Three syringes, side by side at 44.5 mm pitch, are the hand controls of a water-driven arm. This is the front plate of the rack that holds them. It is slipped on over the thumb discs, 15.5 mm across, and must then stop the barrels' flanges, 27 mm high, 16.5 mm wide and 1.5 mm thick, from coming forward when a child pulls with up to 12 N. Four ribs, 3 mm thick, lock it to the plates behind; they cross its upper and lower edges 23.5 mm either side of the middle syringe, and their inner edges lie 6 mm from the syringes' axes. The ribs' outer edges lie 24.5 mm from the axes, and the lower two rest on the table. Each of 20,000 kits has one.

The holes have to let one thing through and stop another. At 15.8 mm they pass the 15.5 mm thumb disc with 0.3 mm to spare. The flange can't follow: it overlaps the hole by 5.6 mm above and below, which is where a pull is carried. The plate therefore slips over complete syringes, plungers and all.

The plate is routed 3 mm plywood, 134 x 42 mm, with full round ends that are kind to a child's hands. Its edges lie 21 mm from the axes, so it stays 3.5 mm off the table and the ribs do the standing.

Each rib overlaps the plate by 15 mm. I share that equally, with notches 7.5 mm deep here and the rest in the rib, so that neither piece is cut too far. The notches are 3.1 mm wide for glue, with relieved corners. Between upper and lower notch, 27 mm of plate remains.

The part in build123d (millimetres):

```python
"""Rack face plate."""

from build123d import *

PLY = 3
SLOT = 3.1  # glued slot for one ply; the cutter's offset is set to each batch of sheet
RELIEF = 0.8
LEAD = 0.3  # lead-in at the mouths of the holes, on one face
RUNNING = 0.3
THUMB_D = 15.5
RACK_L = 134
RACK_H = 42
RACK_PITCH = 44.5
RACK_RIB_X = 23.5
RACK_HALVING = 7.5


def inside_corners(sketch):
    """The centre of a relief for each square inside corner of a sketch."""
    face, centres = sketch.face(), []
    edges = [edge for edge in face.edges() if not edge.is_closed]
    for corner in map(Vector, face.vertices()):
        ways = [(edge % end) * (1 - 2 * end) for edge in edges for end in (0, 1) if (edge @ end - corner).length < 1e-4]
        if len(ways) == 2 and abs(ways[0].dot(ways[1])) < 0.3:
            between = (ways[0] + ways[1]).normalized()
            if not face.is_inside(corner + between * 0.1):
                centres.append(corner + between * 0.95 * RELIEF)
    return centres


def panel(sketch, holes=(), thickness=PLY):
    """A routed piece: its sketch with the inside corners relieved, extruded; then its holes, as (diameter, places), with their lead-in."""
    reliefs = inside_corners(sketch)
    with BuildPart() as piece:
        with BuildSketch():
            add(sketch)
            if reliefs:
                with Locations(*reliefs):
                    Circle(RELIEF, mode=Mode.SUBTRACT)
        extrude(amount=thickness)
        for d, places in holes:
            with Locations(*[(x, y, thickness) for x, y in places]):
                CounterSinkHole(d / 2, d / 2 + LEAD, counter_sink_angle=90)
    return piece.part


hole = THUMB_D + RUNNING

with BuildSketch() as sketch:
    SlotOverall(RACK_L, RACK_H)
    with GridLocations(2 * RACK_RIB_X, RACK_H, 2, 2):
        Rectangle(SLOT, 2 * RACK_HALVING, mode=Mode.SUBTRACT)

result = panel(sketch.sketch, [(hole, [(k * RACK_PITCH, 0) for k in (-1, 0, 1)])])
```
